A turbidity probe, 38 mm across and 340 g, hangs under an underwater vehicle in two carriers, each 8 mm thick along the probe. The carrier holds the upper half; the part wanted closes round the lower half and grips, so that the probe neither drops nor slides, yet comes off for cleaning with one key. From the probe's axis, the carrier's flat underside is 0.5 mm up, with M3 threads 8 mm deep at 25.5 mm to each side. Its legs stand 40 mm to each side, and the ground is 24 mm below. Allow for the probe's whole weight, 3.3 N, on one clamp, in sea water. Two a vehicle make 3,000 a year.

With only 3.3 N to carry, stiffness and the 24 mm of ground clearance decide the shape. The clamp is a half ring with two ears, cut by laser from 8 mm plate of 6061-T6, as thick as the carrier it meets. Only the ears' holes need drilling, in a jig. Anodising protects it in the sea.

The bore is the probe's own 38 mm. The ring is 3.5 mm thick, so its lowest point is 22.5 mm under the axis and stays 1.5 mm off the ground.

The ears' upper faces lie 0.5 mm below the axis. That leaves 1 mm to the carrier, so the screws pull on the probe before metal meets metal. The ears are 5 mm thick, with 3.4 mm holes 25.5 mm out. An M3 x 12 screw then has 12 - 5 - 1 = 6 mm of thread in the carrier.

CAD program (build123d, mm):

```python
"""Probe clamp. y is up, from the axis of the vehicle's hull, so the probe's axis lies at x = 0, y = -83; z runs along the probe."""

from build123d import *

SIDES = (1, -1)  # port, starboard
HUNG = (Align.CENTER, Align.CENTER, Align.MAX)
CLEAR = {2: 2.4, 2.5: 2.9, 3: 3.4, 4: 4.5, 5: 5.5}  # clearance holes, ISO 273 medium
PROBE_Z = -83
PROBE_D = 38
YOKE_T = 8
CLAMP_X, CLAMP_T, CLAMP_EAR, CLAMP_GAP = 25.5, 3.5, 5, 1


def facing(at, way, x_dir=None):
    """A place whose z points the given way."""
    return Plane(at, x_dir=x_dir or ((0, 1, 0) if abs(Vector(way).normalized().X) > 0.9 else (1, 0, 0)), z_dir=way).location


CLAMP_FACE = PROBE_Z - CLAMP_GAP / 2


def clamp_face():
    with BuildSketch() as sketch:
        with Locations((0, PROBE_Z)):
            Circle(PROBE_D / 2 + CLAMP_T)
        with Locations((0, CLAMP_FACE)):
            Rectangle(2 * (CLAMP_X + 4.3), CLAMP_EAR, align=(Align.CENTER, Align.MAX))
            Rectangle(2 * PROBE_D, PROBE_D, align=(Align.CENTER, Align.MIN), mode=Mode.SUBTRACT)
        with Locations((0, PROBE_Z)):
            Circle(PROBE_D / 2, mode=Mode.SUBTRACT)
    return sketch.sketch


with BuildPart() as part:
    extrude(clamp_face(), YOKE_T, dir=(0, 0, 1))
    with Locations(*[facing((s * CLAMP_X, CLAMP_FACE, YOKE_T / 2), (0, 1, 0)) for s in SIDES]):
        Cylinder(CLEAR[3] / 2, CLAMP_EAR, align=HUNG, mode=Mode.SUBTRACT)

result = part.part
```
